This elastic insert carries torque between the two hubs of a shaft coupling and cushions shocks. Measure from the shaft axis and the plane midway between the hub faces, which stand 12 mm to either side.

Four jaws from each hub interleave, leaving eight gaps at 45°. Each gap is 13 mm wide at 29.5 mm radius, between concave faces of 19 mm radius. The jaws run from 22.5 to 40 mm radius and reach within 2 mm of the opposite hub. Shaft ends up to 35 mm diameter may enter the middle.

Peak torque, 380 N·m either way, puts 3.2 kN across each of four gaps. Twist must stay under 4° at 190 N·m. The hubs turn at 6,000 rpm and may tilt 0.8°; their faces must not clamp the insert. Expect oil, grit and −30 to 80 °C. We need 50,000 a year.

Eight gaps, with four loaded at a time, lead to eight solid legs on a thin ring. The legs copy the jaws: 19 mm flank radius and 13 mm width at 29.5 mm radius. Each flank falls back 0.6 mm to either face, so a tilted jaw rocks instead of biting an edge.

Squeezed legs bulge, so the body is only 18 mm thick. Pads 2 mm high, one a leg on alternate faces, keep it off the hubs and make 22 mm overall. That leaves 2 mm of float at rest; the fit at peak torque needs a test.

The ring carries no torque. Its 43 mm outside clears the jaws by 1 mm a side, and its 38 mm bore clears the shaft at rest.

Polyurethane rubber of 92 Shore A resists oil; its twist, 3 to 4° by estimate, needs a test. It is injected and cured in a hot mould, since 13 mm solid legs in a thermoplastic risk sinks and voids. The crown serves as draft, and the bore tapers 0.5° both ways.

The model, in CadQuery:

```python
"""Spider. Axis along z, the mid-plane at z = 0."""

from math import radians, tan
import cadquery as cq

OUTSIDE_D = 80
BORE_D = 38
THICK = 18
RING_D = 43
BORE_DRAFT = 0.5   # both ways from the seam
BORE_SEAM = 2      # behind the mid-plane, where the two cores meet
BORE_EDGE_R = 0.3
RIM_R = 0.5        # edges of the tips and the pads
LEGS = 8
LEG_W = 13         # at the widest place
LEG_AT = 29.5      # radius of the widest place
FLANK_R = 19       # convex, for the hubs' concave jaws
CROWN = 0.6        # the flanks fall back toward both faces, so that a jaw can rock
TIP_CROWN = 0.3
ROOT_R = 0.5
EDGE_R = 1.5       # leads the jaws in
PAD_D = 5.6
PAD_H = 2
PAD_AT = 27
PAD_DRAFT = 3
SEAT_D = 3
SEAT_AT = 37
SEAT_DEEP = 0.2
HALF = THICK / 2
PITCH = 360 / LEGS
FRONT = cq.Plane((0, 0, HALF), (1, 0, 0), (0, 0, 1))
REAR = cq.Plane((0, 0, -HALF), (1, 0, 0), (0, 0, -1))


def disc(radius, x=0, y=0):
    """Flat round face on the mid-plane."""
    circle = cq.Wire.makeCircle(radius, cq.Vector(x, y, 0), cq.Vector(0, 0, 1))
    return cq.Face.makeFromWires(circle)


def star(inset):
    """Outline of the ring and its legs, drawn in by inset; the legs still end in points."""
    leg = disc(FLANK_R - inset, LEG_AT, FLANK_R - LEG_W / 2).intersect(
        disc(FLANK_R - inset, LEG_AT, LEG_W / 2 - FLANK_R)
    )
    legs = [leg.rotate(cq.Vector(0, 0, 0), cq.Vector(0, 0, 1), i * PITCH) for i in range(LEGS)]
    outline = disc(RING_D / 2 - inset).fuse(*legs).clean().Faces()[0]
    roots = [v for v in outline.Vertices() if v.Center().Length < LEG_AT]
    return outline.fillet2D(ROOT_R + inset, roots).outerWire()


bore = [(BORE_D / 2 + abs(z + BORE_SEAM) * tan(radians(BORE_DRAFT)), z) for z in (HALF, -BORE_SEAM, -HALF)]
tip = [(OUTSIDE_D / 2 - TIP_CROWN, HALF), (OUTSIDE_D / 2, 0), (OUTSIDE_D / 2 - TIP_CROWN, -HALF)]

# Ring and legs, crowned through the thickness
sections = [
    star(inset).moved(cq.Location(cq.Vector(0, 0, z)))
    for z, inset in ((-HALF, CROWN), (0, 0), (HALF, CROWN))
]
spider = cq.Workplane(obj=cq.Solid.makeLoft(sections))
spider = spider.faces("|Z").edges().fillet(EDGE_R)

# Bore and blunt tips
section = (
    cq.Workplane("XZ")
    .moveTo(*tip[0])
    .lineTo(*bore[0])
    .lineTo(*bore[1])
    .lineTo(*bore[2])
    .lineTo(*tip[2])
    .threePointArc(tip[1], tip[0])
    .close()
    .revolve(360, (0, 0, 0), (0, 1, 0))
    .faces("|Z")
    .edges("%CIRCLE")
    .filter(lambda e: e.radius() < RING_D / 2)
    .fillet(BORE_EDGE_R)
    .rotate((0, 0, 0), (0, 0, 1), PITCH / 2)  # the seam of the revolution lies between two legs
)
spider = spider.intersect(section)
spider = (
    spider.faces()
    .filter(lambda f: f.Center().Length > OUTSIDE_D / 2 - 1)
    .edges()
    .fillet(RIM_R)
)

# Four pads on the front; the four on the rear, on the other legs
for face, start in ((FRONT, PITCH), (REAR, 0)):
    pads = (
        cq.Workplane(face)
        .polarArray(PAD_AT, start, 360, LEGS // 2)
        .circle(PAD_D / 2)
        .extrude(PAD_H, taper=PAD_DRAFT)
    )
    spider = spider.union(pads)
spider = spider.edges(">Z or <Z").fillet(RIM_R)

# Ejector pin seats near the tips
seats = (
    cq.Workplane(FRONT)
    .polarArray(SEAT_AT, 0, 360, LEGS)
    .circle(SEAT_D / 2)
    .extrude(-SEAT_DEEP)
)
result = spider.cut(seats)
```
